The motor that turns a robot's base drives a 101-tooth wheel, module 2.5, through this gear at 155 mm centres. All heights count from the motor's mounting face: the shaft, 35 across with a 10 x 8 key and an M12 thread in its end, has its shoulder at 4 and ends at 62; the motor's front bearing has its middle 8.5 behind that face; a lip seal for a 70 mm shaft runs at 6 to 16; a needle bearing without inner ring, 65 bore, lies at 76 to 101, and its ring closes by up to 0.034 when pressed in; the wheel's teeth lie at 124 to 149. Motor and gear are lowered together through seal and bearing, peak tooth force is 2150 N at up to 3000 rpm, grease must not reach the motor, and 200 a year are needed.

The teeth sit far below the motor, so the needle bearing must carry them: 2150 N on the teeth puts about 3200 N on the needles and 1050 on the motor's front bearing. As the needles run straight on the gear, it is 16MnCr5, case-hardened and ground, which also suits teeth and seal lip.

The centres and the wheel leave 23 teeth. Their tips measure 62.5 mm and so pass the 65 mm bearing. The journal is ground to 64.98 h6, because the pressed ring closes on it. A 48 mm neck, below the tooth roots, lets the hob run out. The teeth are 27 mm long and overlap the wheel by 1 mm at each end.

As the gear is lowered, the seal's lip climbs onto the 70 mm track at 75. An edge only broken by 0.5 mm at 45 degrees would begin at 69 mm. A free lip is commonly narrower than that and may be cut, and grease would then reach the motor. This end of the track therefore has a smooth taper of 20 degrees, 5.5 mm long, down to 66 mm.

The keyway is broached into a groove at 60 to 65. Beyond it only a 12.5 mm hole goes on, for a long M12 screw with a bonded seal under its head, which shuts the grease out.

CAD program (FreeCAD, mm):

```python
"""J1 pinion."""

import math
import FreeCAD as App
import Part
from FreeCAD import Vector

LEAD_IN = 0.5
SEAL_ANGLE = 20  # of the longer lead-in over which a seal or a cable passes
SEAL_SLOPE = math.tan(math.radians(SEAL_ANGLE))
CLOSE = {6: 6.4, 8: 8.4, 12: 12.5}  # under a bonded seal, whose lip must be carried all round

MAIN_MOTOR = dict(shaft=35, key=(10, 8, 50), key_depth=5)
SHAFT_SHOULDER = 4
J1_GEARS = dict(module=2.5, pinion=23, low=276, width=25)
BACKLASH = 0.12
NEEDLE_BEARING = (65, 78, 25)
NEEDLE_DEPTH = 76
J1_JOURNAL = NEEDLE_BEARING[0] - 0.02  # ground h6 under size, so that the needles keep their play in the pressed ring
SEAL_70 = (70, 90, 10)
J1_PAD_TOP = 425


def turned(profile):
    """The solid of a profile of (radius, z) points."""
    points = [Vector(r, 0, z) for r, z in profile]
    face = Part.Face(Part.makePolygon(points + points[:1]))
    return face.revolve(Vector(0, 0, 0), Vector(0, 0, 1), 360)


def tooth_spaces(module, teeth, low, high):
    """The spaces between the teeth of an involute spur gear of 20 degrees, with a tooth on +x."""
    pitch = module * teeth / 2
    base, root, tip = pitch * math.cos(math.radians(20)), pitch - 1.25 * module, pitch + module

    def flank(r, side, turn):
        lean = math.acos(min(base / r, 1))
        half = (math.pi * module / 2 - BACKLASH) / (2 * pitch) + math.tan(math.radians(20)) - math.radians(20) - math.tan(lean) + lean
        return Vector(r * math.cos(turn + side * half), r * math.sin(turn + side * half), low)

    start, step = max(base, root), 2 * math.pi / teeth
    spaces = []
    for turn in (k * step for k in range(teeth)):
        sides = []
        for side, at in ((1, turn), (-1, turn + step)):
            inner, middle, outer = (flank(r, side, at) for r in (start, (2 * start + tip) / 3, tip))
            arc = Part.Arc(inner, middle, outer)
            # run the flank on past the tip circle, clear of the blank
            beyond = arc.value(arc.LastParameter + 0.2 * (arc.LastParameter - arc.FirstParameter))
            edges = [Part.LineSegment(flank(root, side, at), inner).toShape()] if start > root else []
            edges.append(Part.Arc(inner, middle, beyond).toShape())
            sides.append((edges, beyond))
        (first, first_end), (second, second_end) = sides
        middle = turn + step / 2
        bottom = Part.Arc(flank(root, -1, turn + step),
                          Vector(root * math.cos(middle), root * math.sin(middle), low),
                          flank(root, 1, turn)).toShape()
        wire = Part.Wire([*first, Part.LineSegment(first_end, second_end).toShape(), *second[::-1], bottom])
        spaces.append(Part.Face(wire).extrude(Vector(0, 0, high - low)))
    return spaces


def lead_in(way, z, tapers):
    """Width and length of the lead-in at a corner."""
    return (SEAL_SLOPE * tapers[way, z], tapers[way, z]) if (way, z) in tapers else (LEAD_IN, LEAD_IN)


def edge_points(steps, way, tapers):
    """The (radius, z) of a run of steps, with a lead-in on each corner that stands out."""
    points = []
    for k, (d, low, high) in enumerate(steps):
        r, ends = d / 2, [steps[j][0] if 0 <= j < len(steps) else d - way * 9 for j in (k - 1, k + 1)]
        first, last = (d > 14 and way * (d - other) > 3 * LEAD_IN and lead_in(way, z, tapers) for other, z in zip(ends, (low, high)))
        points += [(r - way * first[0], low), (r, low + first[1])] if first else [(r, low)]
        points += [(r, high - last[1]), (r - way * last[0], high)] if last else [(r, high)]
    return points


def tip_circle(gears, teeth):
    return gears["module"] * (teeth + 2)


def keyway_reach(motor):
    return motor["shaft"] / 2 + motor["key"][1] - motor["key_depth"] + 0.3


J1_PINION_END = J1_PAD_TOP - J1_GEARS["low"] + 1
J1_JOURNAL_END, J1_TEETH_FROM = NEEDLE_DEPTH + NEEDLE_BEARING[2] + 2, J1_PINION_END - J1_GEARS["width"] - 2

# (diameter, from z, to z) of each step outside and inside
outside = [(SEAL_70[0], SHAFT_SHOULDER, NEEDLE_DEPTH - 1),
           (J1_JOURNAL, NEEDLE_DEPTH - 1, J1_JOURNAL_END),
           (48, J1_JOURNAL_END, J1_TEETH_FROM),
           (tip_circle(J1_GEARS, J1_GEARS["pinion"]), J1_TEETH_FROM, J1_PINION_END)]
inside = [(MAIN_MOTOR["shaft"], SHAFT_SHOULDER, 60), (44, 60, 65), (CLOSE[12], 65, J1_PINION_END)]  # the keyway runs out in the groove
# the length of each long lead-in by its side (1 outside, -1 inside) and its z
tapers = {(1, NEEDLE_DEPTH - 1): 5.5}  # a smooth taper, over which the seal's lip climbs onto its track

piece = turned(edge_points(outside, 1, tapers) + edge_points(inside, -1, tapers)[::-1])

_, low, high = outside[-1]
piece = piece.cut(tooth_spaces(J1_GEARS["module"], J1_GEARS["pinion"], low - 1, high + 1))

_, low, high = inside[0]
width = MAIN_MOTOR["key"][0]
keyway = Part.makeBox(keyway_reach(MAIN_MOTOR), width, high - low + 2, Vector(0, -width / 2, low - 1))
piece = piece.cut(keyway)

result = piece.removeSplitter()
Part.show(result)
```
